After each cut, a robot's taping head must hold the loose end of the masking tape by its back and offer it to the pressure roller. The shoe does this, at the tip of a swinging arm.

From the roller's axis, x points to the work and y along the tape, in mm:
- the roller's front is at x = 11.5, and the tape's end should arrive just outside it;
- the knife's plane is at y = 26;
- a ramp hands over the tape at (3.2, 65.7), and its flat end runs from there at 45 degrees back to (-8.3, 54.2);
- the arm's two side plates are 30.4 apart and each hold the shoe with an M4 screw at (2, 45).

The tape is 12 to 25 wide, and its lower edge runs 2.7 above the lower side plate. Vacuum comes by a 3 mm hose on an M3 barb from behind. The vacuum stays on as long as there is air, yet the tape must slide over the shoe while it is laid. 100 a year.

The shoe is a bar with one profile over its full 30.4 mm, milled standing from 6061. An M4 thread in each end ties the side plates together. Both screws lie on one axis, so they don't set the sole's angle. The shoe's slanted end does: it lies 0.05 mm off the ramp's flat end, and is turned against it while the screws are tightened.

The sole leads from the ramp toward the roller and rises at 2.7 degrees to x = 11.4. It aims the tape's end just outside the roller. The tip stops at y = 27, 1 mm short of the knife's plane.

The vacuum must work with the narrowest tape, which covers 2.7 to 14.7 mm above the lower side plate. The suction groove lies between 4.7 and 12.7 mm, so 2 mm of tape seal it on each side. It is a closed loop, 2 mm wide, round an island that keeps the tape flat. A 1.6 mm hole joins one corner of it to the M3 port in the back.

The vacuum is never switched off, so a slip coat lets the tape slide over the groove while it is laid.

The model, in build123d:

```python
"""Shoe. Vacuum in the sole's groove holds the tape's end by its back.

Here x points away from the work and the roller's axis is at (-69, 0), so the brief's x is -69 - x; y is the same. z = 0 is the lower side plate's inner face.
"""

from math import radians, tan
from build123d import *

PITCH = {3: 0.5, 4: 0.7, 5: 0.8, 6: 1, 8: 1.25, 12: 1}  # M12 is fine pitch
CORE = {3: 2.5, 4: 3.3, 5: 4.2, 6: 5, 8: 6.8, 12: 11}
POINT = tan(radians(20)) / 2  # height of a 140 degree drill point over its diameter
SHOE_SCREW = (-71, 45)
ARM_SPAN = 30.4
RAMP_AT = (-60, 62)
RAMP_TURN = 45
SHOE_BACK, SOLE = -67.5, [(-79.7, 51, 12), (-80.5, 34, 4)]  # the sole aims the tape's end just outside the roller
SUCTION_Y, SUCTION_H, SUCTION_W, SUCTION_FLOOR = (38.5, 50.8), (5.7, 11.7), 2, -78.8  # under the narrowest tape
SUB = Mode.SUBTRACT
DOWN = (Align.CENTER, Align.CENTER, Align.MAX)
FLIP = Rot(180, 0, 0)


def aim(origin, z_dir, x_dir=None):
    return Location(Plane(origin, x_dir=x_dir, z_dir=z_dir))


def point(frame, *at):
    return tuple((frame * Pos(*at)).position)


def plan(frame, u, v, *radius):
    return (*point(frame, u, v)[:2], *radius)


RAMP = Pos(*RAMP_AT) * Rot(0, 0, RAMP_TURN)


def outline(*corners):
    """A polygon through (x, y) or (x, y, corner radius)."""
    with BuildSketch(mode=Mode.PRIVATE) as sketch:
        points = [c[:2] for c in corners]
        turning = sum(p[0] * q[1] - p[1] * q[0] for p, q in zip(points, points[1:] + points[:1]))
        Polygon(*(points if turning > 0 else points[::-1]), align=None)
        for corner in corners:
            if len(corner) == 3:
                fillet(sketch.vertices().sort_by_distance((*corner[:2], 0))[0], corner[2])
    return sketch.sketch


def bored(d, depth):
    Cylinder(d / 2, depth, align=DOWN, mode=SUB)


def drilled(d, depth):
    bored(d, depth)
    with Locations((0, 0, -depth)):
        Cone(0, d / 2, d * POINT, align=DOWN, mode=SUB)


def tapped(d, depth):
    """A blind thread over a core hole that runs three pitches deeper."""
    bored(d, depth)
    drilled(CORE[d], depth + 3 * PITCH[d])


def on_top(z, *places):
    return [Pos(*p, z) for p in places]


def below(z, *places):
    return [Pos(*p, z) * FLIP for p in places]


def shoe_sketch():
    return outline(plan(RAMP, -6.05, 11.5, 1.5), (-77, 60.5, 6), *SOLE, (-70.5, 26.8, 0.5), (-68.8, 28.2, 0.5), (-71, 35, 6.5), (SHOE_BACK, 41, 4), (SHOE_BACK, 60.9, 1))


shape, (y0, y1), (z0, z1), w = shoe_sketch(), SUCTION_Y, SUCTION_H, SUCTION_W
with BuildPart() as part:
    extrude(shape, ARM_SPAN)
    with Locations(*on_top(ARM_SPAN, SHOE_SCREW), *below(0, SHOE_SCREW)):
        tapped(4, 8.5)
    with BuildSketch(Plane.YZ.offset(SUCTION_FLOOR)):
        with Locations(((y0 + y1) / 2, (z0 + z1) / 2)):
            RectangleRounded(y1 - y0 + w, z1 - z0 + w, w / 2)
            Rectangle(y1 - y0 - w, z1 - z0 - w, mode=SUB)
    extrude(amount=-3, mode=SUB)
    with Locations(aim((SHOE_BACK, y1, z1), (1, 0, 0))):
        bored(3, 4)
        bored(CORE[3], 5.5)
        bored(1.6, SHOE_BACK - SUCTION_FLOOR)

result = part.part
```
